Four of these hold the upper deck of a robot's chassis above its steel floor, one near each corner. Each stands between two flat faces 84.96 mm apart, the floor's top and the deck's underside. An M6 screw comes from each side through a 6.6 mm hole on the pillar's axis, through 3 mm of steel below and 4.8 mm of aluminium above, tightened to 10 N m. Deck, tower and goods weigh under 600 N together, and at worst one pillar bears it all. The place is dry and indoors, and 12,000 are used a year.

The screws, not the weight, settle the diameter. An M6 at 10 N m pulls with about 10 / (0.2 × 0.006) = 8.3 kN. On 15.875 mm bar, a stock size, the end face keeps 140 mm² round the hole and inside the chamfer, so it is pressed with 60 MPa. A 10 mm bar would keep 29 mm² and see over 280 MPa, about the yield of 6061-T6. The weight adds under 5 MPa.

Round bar needs only to be cut, faced to 84.96 mm, chamfered by 0.5 mm and tapped at both ends, so a lathe makes it whole. The threads are 14 mm deep, more than two diameters. Both ends are alike, so it can't be fitted the wrong way up.

The model, in CadQuery:

```python
"""Wing pillar."""

import math
import cadquery as cq

PITCH = {3: 0.5, 4: 0.7, 5: 0.8, 6: 1, 8: 1.25}
PAN_T = 3.04
CASTER_H = 95
WING_TOP = CASTER_H + PAN_T
PLATE_Z = 183
PILLAR_D = 15.875


def tan(degrees):
    return math.tan(math.radians(degrees))


def tapped(d, depth):
    """Blind tapped hole: the thread at its major diameter, then the tap drill's run-on and point."""
    r, floor = (d - PITCH[d]) / 2, depth + 3 * PITCH[d]
    return (
        cq.Workplane("XZ")
        .polyline([
            (0, 0),
            (d / 2 + 0.3, 0),
            (d / 2, 0.3),
            (d / 2, depth),
            (r, depth),
            (r, floor),
            (0, floor + r * tan(31)),
        ])
        .close()
        .revolve(360, (0, 0, 0), (0, 1, 0))
    )


def tap_depth(length, thread):
    return min(2 * thread + 2, int(length / 3))


def pillar(d, length, thread):
    """A round bar, faced to length, chamfered and tapped at both ends."""
    hole = tapped(thread, tap_depth(length, thread))
    return (
        cq.Workplane("XY")
        .circle(d / 2)
        .extrude(length)
        .edges("%CIRCLE")
        .chamfer(0.5)
        .cut(hole)
        .cut(hole.rotate((0, 0, 0), (1, 0, 0), 180).translate((0, 0, length)))
    )


result = pillar(PILLAR_D, PLATE_Z - WING_TOP, 6)
```
